- This piece is the foot of a toy space station. It stands still on the table while the station turns above it. In another build it is an astronaut's helmet and must look like one.
- Datum: the table, and the foot's own upright axis.
- Above: a flat wheel face at 18.5 mm. From it a pin hangs down on the axis, 4.2 mm in diameter with two flats 3.7 mm apart, 6 mm long. It is straight for its first 3 mm, then tapers.
- A child pushes the foot onto the pin with less than 30 N and pulls it off again.
- Around the bottom: a trim ring, pressed on, with a bore of 27.91 mm over the lowest 1.6 mm. Its bands follow the foot's outside.
- Loads: 1 N of weight, on the station's own axis, which stands 6.5 mm beside the foot's, and up to 22 mN m through the pin if the station is held.
- 100,000 a year, used indoors.

A helmet that is also a foot suggests a hollow dome, wide at the table. I mould it in ABS with a 1.4 mm wall, open below so that the core draws straight out. It is 27.6 mm across at the bottom, leans in by 5 degrees and rounds over at 11.2 mm.

The rounding would leave only a small flat on top, so an 8 mm disc makes the crown a proper seat against the wheel. The weight acts 2.5 mm outside its edge, and the pin in its boss takes the 2.5 N mm that this leaves.

The pin enters a boss 6 mm deep. Its hole copies the two flats, which carry the torque, and is 0.1 mm loose. Four crush ribs, 0.05 mm tight, do the gripping, so the push stays within a child's strength. They begin 1.5 mm below the mouth, and the pin finds its way in before it meets them.

A flange of 28 mm, 1.6 mm high, gives the trim ring 0.09 mm of interference.

The model, in FreeCAD:

```python
"""Dome."""

import math
import FreeCAD as App
import Part
from FreeCAD import Vector

WALL, THIN_WALL, RIB_T = 1.4, 1.2, 1
CORE_DRAFT = 0.6  # bosses, ribs and slots
SLIP = 0.1
TIGHT = 0.05
CRUSH_W = 0.4
CRUSH_L = 1.5
CRUSH_RAMP = 0.5
LEAD_IN, FINE_LEAD_IN, SEAT_L = 0.3, 0.2, 3
EQUATOR = 35
BOX_H = (13, 14.5)  # the station's gearbox, below and above its seam, which is EQUATOR above the table
THRUST_H = 0.5
WHEEL_T = 3
CRANK_D = 4.2
CRANK_L = 6
CRANK_FLATS = 3.7
DOME_R, DOME_TOP_R, DOME_LEAN, DOME_ROUND = 13.8, 4, 5, 11.2
DOME_H = EQUATOR - BOX_H[0] - THRUST_H - WHEEL_T
FLANGE_D = 28
FLANGE_H = 1.6

ORIGIN, Z_AXIS = Vector(0, 0, 0), Vector(0, 0, 1)


def crush_ribs(diameter, z0, z1, angles=(90, 210, 330), tight=TIGHT):
    """Ribs in a slip fit, which grip a peg or shaft of this size: from their ramps at z0 down to z1."""
    land, back = (diameter - tight) / 2, diameter / 2 + SLIP
    corners = [(back, z0), (land, z0 - CRUSH_RAMP), (land, z1), (back, z1), (back, z0)]
    profile = Part.Face(Part.makePolygon([Vector(x, 0, z) for x, z in corners]))
    sector = profile.rotated(ORIGIN, Z_AXIS, -45).revolve(ORIGIN, Z_AXIS, 90)
    bar = Part.makeBox(RIB_T, CRUSH_W, z0 - z1, Vector(land - RIB_T / 2, -CRUSH_W / 2, z1))
    rib = sector.common(bar)
    return [rib.rotated(ORIGIN, Z_AXIS, angle) for angle in angles]


def boss(diameter, tip, root):
    """A round boss of that diameter at its tip, which widens toward its root."""
    height = root - tip
    widening = height * math.tan(math.radians(CORE_DRAFT))
    return Part.makeCone(diameter / 2, diameter / 2 + widening, height, Vector(0, 0, tip))


def dome_body(under=0.0):
    r, top, rounding = DOME_R - under, DOME_H - under, DOME_ROUND - under
    lean = math.radians(DOME_LEAN)
    corner = r - top * math.tan(lean)
    tangent = rounding * math.tan((math.pi / 2 - lean) / 2)
    middle = (math.pi / 2 + lean) / 2

    wall_end = Vector(corner + tangent * math.sin(lean), 0, top - tangent * math.cos(lean))
    arc_middle = Vector(
        corner - tangent + rounding * math.cos(middle), 0, top - rounding + rounding * math.sin(middle)
    )
    top_end = Vector(corner - tangent, 0, top)

    arc = Part.Arc(wall_end, arc_middle, top_end).toShape()
    lines = Part.makePolygon([top_end, Vector(0, 0, top), ORIGIN, Vector(r, 0, 0), wall_end])
    profile = Part.Face(Part.Wire([arc] + lines.Edges))
    return profile.revolve(ORIGIN, Z_AXIS, 360)


def crank_hole():
    """The hole for the crank pin, with the two flats that drive the dome."""
    width = CRANK_FLATS + SLIP
    bottom = DOME_H - CRANK_L
    hole = Part.makeCylinder((CRANK_D + SLIP) / 2, CRANK_L, Vector(0, 0, bottom))
    return hole.common(Part.makeBox(width, 2 * CRANK_D, CRANK_L, Vector(-width / 2, -CRANK_D, bottom)))


def crank_lead_in():
    """The 45 degree lead-in at the mouth of the crank hole."""
    depth = LEAD_IN + FINE_LEAD_IN
    radius = CRANK_D / 2 + LEAD_IN
    half = CRANK_FLATS / 2 + LEAD_IN
    bottom = DOME_H - depth
    cone = Part.makeCone(radius - depth, radius, depth, Vector(0, 0, bottom))
    corners = [
        (-half, DOME_H),
        (half, DOME_H),
        (half - depth, bottom),
        (depth - half, bottom),
        (-half, DOME_H),
    ]
    wedge = Part.Face(Part.makePolygon([Vector(x, -CRANK_D, z) for x, z in corners]))
    return cone.common(wedge.extrude(Vector(0, 2 * CRANK_D, 0)))


skin = dome_body().multiFuse([
    Part.makeCylinder(FLANGE_D / 2, FLANGE_H),
    Part.makeCylinder(DOME_TOP_R, RIB_T, Vector(0, 0, DOME_H - RIB_T)),
]).removeSplitter()

room = dome_body(WALL).cut(boss(CRANK_D + 2 * THIN_WALL, DOME_H - CRANK_L, DOME_H))

dome = skin.cut(room).cut(crank_hole())
ribs = []
for size, angles in ((CRANK_FLATS, (0, 180)), (CRANK_D, (90, 270))):
    ribs += crush_ribs(size, DOME_H - SEAT_L + CRUSH_L, DOME_H - CRANK_L, angles)
dome = dome.multiFuse(ribs).removeSplitter()
dome = dome.cut(crank_lead_in())

result = dome.removeSplitter()
Part.show(result)
```
